Solder wire runs straight down through this housing at x = y = 0 (y to the rear, z up from the foot), past two 14 mm rollers on axes along y at x = 7, z = 14 and 39, whose set screws are turned from the right at y = 5.5. A sprung slide, z 6.1 to 46.9, back at y = 8.9, left side at x = -14, presses on the wire with 20 N and needs 2 mm of travel to the left. On the plane y = 16 sit the upper roller's motor (7 mm pilot, M3 threads 8.5 mm above and below its axis), the lower one's encoder (M8 x 0.75 bush) and a support bar with M3 threads at x = -19.5, z = 4 and 56; a cover closes the front at y = -6, an M6 outlet screws in from below, and 150 are needed a year.

Everything has to line up on one wire, so one block milled from 6061 plate holds it all: 43 x 61 x 22 mm.

A pocket 15 mm deep is cut from the front and leaves a 7 mm floor for motor and encoder. Its left wall, at x = -16, stops the slide after 2 mm. Round the rollers it leaves 0.8 mm of air.

- The motor's screws are countersunk in the floor, behind the rollers.
- An M6 thread through the 8 mm left wall takes a set screw that backs the spring.
- Two 2.8 mm holes in the right side let a key reach the rollers' set screws.
- Wire enters through a 2.2 mm hole in the top, and the outlet has an M6 thread in the foot.
- Two through holes at the left let long screws clamp cover and body to the bar; three M3 threads hold the cover's right side.

The part in OpenSCAD (millimetres):

```openscad
// Feeder body.

$fn = 96;
eps = 0.01;

SCREW = 3;
PITCH = 0.5;  // ISO metric coarse
CLEARANCE = 3.4;  // ISO 273 medium
FEEDER_X = [-24, 19];
FEEDER_Y = [-6, 16];
FEEDER_H = 61;
POCKET_FLOOR = 9;
ROLLER_D = 14;
ROLLER_Z = [39, 14];
FEED_MOTOR_HOLES = [-8.5, 8.5];
POCKET_X = -16;
POCKET_Z = [6, 47];
POCKET_R = 4.5;
SPRING_Z = (ROLLER_Z[0] + ROLLER_Z[1]) / 2;
THROUGH_SCREWS = [for (z = [4, 56]) [-19.5, z]];
BLIND_SCREWS = [for (z = [4, SPRING_Z, 56]) [15, z]];
ROLLER_LOCK_Z = -5.5;
ENCODER_BUSH = 8;

x0 = FEEDER_X[0];
x1 = FEEDER_X[1];
front = FEEDER_Y[0];
back = FEEDER_Y[1];
x = ROLLER_D / 2;
FEED_MOTOR_SCREWS = [for (s = FEED_MOTOR_HOLES) [x, ROLLER_Z[0] + s]];


// Drawn in x and z at this y, and rising to the front
module facing_front(y) {
    translate([0, y, 0]) rotate([90, 0, 0]) children();
}

// Goes down from the origin
module hole(d, depth) {
    translate([0, 0, -depth]) cylinder(d = d, h = depth + eps);
}

// Hole for an ISO 10642 screw
module countersunk(m, depth) {
    hole(CLEARANCE, depth);
    translate([0, 0, -0.62 * m])
        cylinder(r1 = m / 2, r2 = 1.12 * m + eps, h = 0.62 * m + eps);
}

// Blind thread; the drill goes three pitches deeper.
module tapped(m, depth) {
    hole(m, depth);
    hole(m - PITCH, depth + 3 * PITCH);
}

module rounded(x0, x1, y0, y1, radius) {
    offset(r = radius) offset(delta = -radius)
        translate([x0, y0]) square([x1 - x0, y1 - y0]);
}

module pocket() {
    rounded(POCKET_X, x + POCKET_R, POCKET_Z[0], POCKET_Z[1], POCKET_R);
    for (z = ROLLER_Z) translate([x, z]) circle(x + 0.8);
    for (p = FEED_MOTOR_SCREWS) translate(p) circle(POCKET_R + 1);
}

difference() {
    facing_front(back)
        linear_extrude(back - front) rounded(x0, x1, 0, FEEDER_H, 1);

    facing_front(POCKET_FLOOR) {
        linear_extrude(POCKET_FLOOR - front + eps) pocket();
        translate([x, ROLLER_Z[0]]) hole(7.1, back - POCKET_FLOOR + eps);
        translate([x, ROLLER_Z[1]]) hole(ENCODER_BUSH, back - POCKET_FLOOR + eps);
        for (p = FEED_MOTOR_SCREWS)
            translate(p) countersunk(SCREW, back - POCKET_FLOOR + eps);
    }

    facing_front(front) {
        for (p = THROUGH_SCREWS) translate(p) hole(CLEARANCE, back - front + eps);
        for (p = BLIND_SCREWS) translate(p) tapped(SCREW, 7.5);
    }

    // spring screw
    translate([x0, 0, SPRING_Z]) rotate([0, -90, 0]) hole(6, POCKET_X - x0 + eps);

    rotate([180, 0, 0]) hole(6, POCKET_Z[0] + 2);

    // the wire comes in here
    translate([0, 0, FEEDER_H]) hole(2.2, FEEDER_H - POCKET_Z[1] + eps);

    // for the key of the rollers' set screws
    for (z = ROLLER_Z)
        translate([x1, -ROLLER_LOCK_Z, z]) rotate([0, 90, 0]) hole(2.8, x1 - x);
}
```
